This piece is clamped between two halves of a robot forearm. It carries one motor and one end of another motor's drive shaft, and keeps gear grease off the motors.

Positions are (y, z) from the forearm's axis.
- Front half's face: y -118 to -26, z ±54, corner radius 7. Rear half's face: the same y, square corners, z ±55 at y -30, drafted to ±52.7 at y -118.
- M5 screws pass at (-35, ±47), (-109, ±47), (-70, -47), (-50, 47); 5 mm dowels at (-50, -47), (-70, 47).
- Motor behind, at (-68.4, -7.8): 50 mm pilot, 3 high; four M5 on a 70 circle. Its 15 mm pinion hub passes forward; the teeth lie 26 to 35.5 mm from its face.
- The mating wheel lies 15 to 23 mm ahead of the front half's face.
- Shaft at (-67.1, 30.4): bearing 22 x 6, lip seal 19 x 3. It carries about 2.5 N m.
- 150 a year.

The gears set the thickness. At 12 mm, the pinion's teeth lie 14 to 23.5 mm ahead of the front half's face and cover the wheel fully. The same 12 mm holds the shaft's parts in line: 3 mm of seal, a 3 mm web and 6 mm of bearing. The bearing faces the grease and the seal faces the motors.

I mill it from 6061-T6 plate. Gear centres depend on the motor's pilot, the bearing seat and the dowel holes, so accurate boring matters more than a near-net blank. The outline matches the front half. The rear half's drafted sides lie within about 1 mm of it, but its square corners stand up to 3.6 mm proud.

The motor seats in a 50 mm recess, 3.5 mm deep, and its four threads go right through. A 17 mm hole lets the 15 mm pinion hub pass, so the motor goes in and out with its pinion on. That hole and the two motor threads at y -93 open into the grease. So the motor must have a shaft seal of its own, and its face, those two screws and the joint with the front half take liquid sealant. Between the motor's recess and the seal's bore 2.7 mm of face remains after their lead-ins. The dowel holes are reamed to 5.03 mm, so the plate slides on.

The model, in CadQuery:

```python
"""Wrist motor plate.

x runs forward along the forearm's axis from the wrist centre: the motor's face is at x -147, the front half's at x -135.
"""

import math
import cadquery as cq

LEAD_IN = 0.5
DOWEL_SLIP = 5.03  # reamed in the piece that slides onto the dowels
CLEARANCE = 5.5
MOTOR_PILOT, MOTOR_CIRCLE, MOTOR_SCREW = 50, 70, 5
MOTOR_PILOT_HEIGHT = 3
BEARING_6900 = (10, 22, 6)
SHAFT_SEAL = (12, 19, 3)
WRIST_PINION, WRIST_WHEEL = (0.5, 24), (0.5, 72)  # module, teeth
SHAFT_PINION = (0.5, 18)
WRIST_CUP_HOLE = 17
REAR_CASE_FRONT, REAR_CASE_HALF = -147, 55
REAR_CASE_INNER, REAR_CASE_OUTER = -26, -118
CORNER = 7
JOINT_FACE = -135  # between the motor plate and the front case
CASE_SCREWS = [(-35, 47), (-35, -47), (-109, 47), (-109, -47), (-70, -47), (-50, 47)]
CASE_DOWELS = [(-50, -47), (-70, 47)]
J5_PINION_AT, J6_PINION_AT = (-88, 22), (-91, -16)  # y, z in the forearm
SHAFT_ANGLE, J6_MOTOR_ANGLE = 22, 20  # of the lines of centres of the front spur pairs


def polar(radius, angle, about=(0, 0)):
    return about[0] + radius * math.cos(math.radians(angle)), about[1] + radius * math.sin(math.radians(angle))


def pitch_radius(gear):
    module, teeth = gear
    return module * teeth / 2


def centres(pinion, wheel):
    return pitch_radius(pinion) + pitch_radius(wheel)


SHAFT_AT = polar(centres(SHAFT_PINION, WRIST_WHEEL), SHAFT_ANGLE, J5_PINION_AT)
J6_MOTOR_SPOT = polar(centres(WRIST_PINION, WRIST_WHEEL), J6_MOTOR_ANGLE, J6_PINION_AT)

rear = cq.Workplane("YZ", origin=(REAR_CASE_FRONT, 0, 0))
front = cq.Workplane("YZ", origin=(JOINT_FACE, 0, 0))

plate = (
    cq.Workplane("YZ", origin=(REAR_CASE_FRONT, (REAR_CASE_INNER + REAR_CASE_OUTER) / 2, 0))
    .box(REAR_CASE_INNER - REAR_CASE_OUTER, 2 * (REAR_CASE_HALF - 1), JOINT_FACE - REAR_CASE_FRONT,
         centered=(True, True, False))
    .edges("|X").fillet(CORNER)
)

# Seats for the motor's pilot, the shaft's seal and its bearing, each with a lead-in at its mouth
plate = (
    plate
    .copyWorkplane(rear).pushPoints([J6_MOTOR_SPOT]).circle(MOTOR_PILOT / 2).cutBlind(MOTOR_PILOT_HEIGHT + 0.5)
    .copyWorkplane(rear).pushPoints([SHAFT_AT]).circle(SHAFT_SEAL[1] / 2).cutBlind(SHAFT_SEAL[2])
    .faces("<X").edges("%CIRCLE").filter(lambda e: e.radius() > CORNER + 1).chamfer(LEAD_IN)
    .copyWorkplane(front).pushPoints([SHAFT_AT]).hole(BEARING_6900[1], BEARING_6900[2])
    .faces(">X").edges("%CIRCLE").filter(lambda e: e.radius() > CORNER + 1).chamfer(LEAD_IN)
)

# Through holes: wrist cup and shaft, dowels, motor screws, case screws
plate = (
    plate
    .copyWorkplane(front).pushPoints([J6_MOTOR_SPOT, SHAFT_AT]).hole(WRIST_CUP_HOLE)
    .copyWorkplane(front).pushPoints(CASE_DOWELS).hole(DOWEL_SLIP)
    .copyWorkplane(front).center(*J6_MOTOR_SPOT).polarArray(MOTOR_CIRCLE / 2, 45, 360, 4).hole(MOTOR_SCREW)
    .copyWorkplane(front).pushPoints(CASE_SCREWS).hole(CLEARANCE)
)

result = plate
```
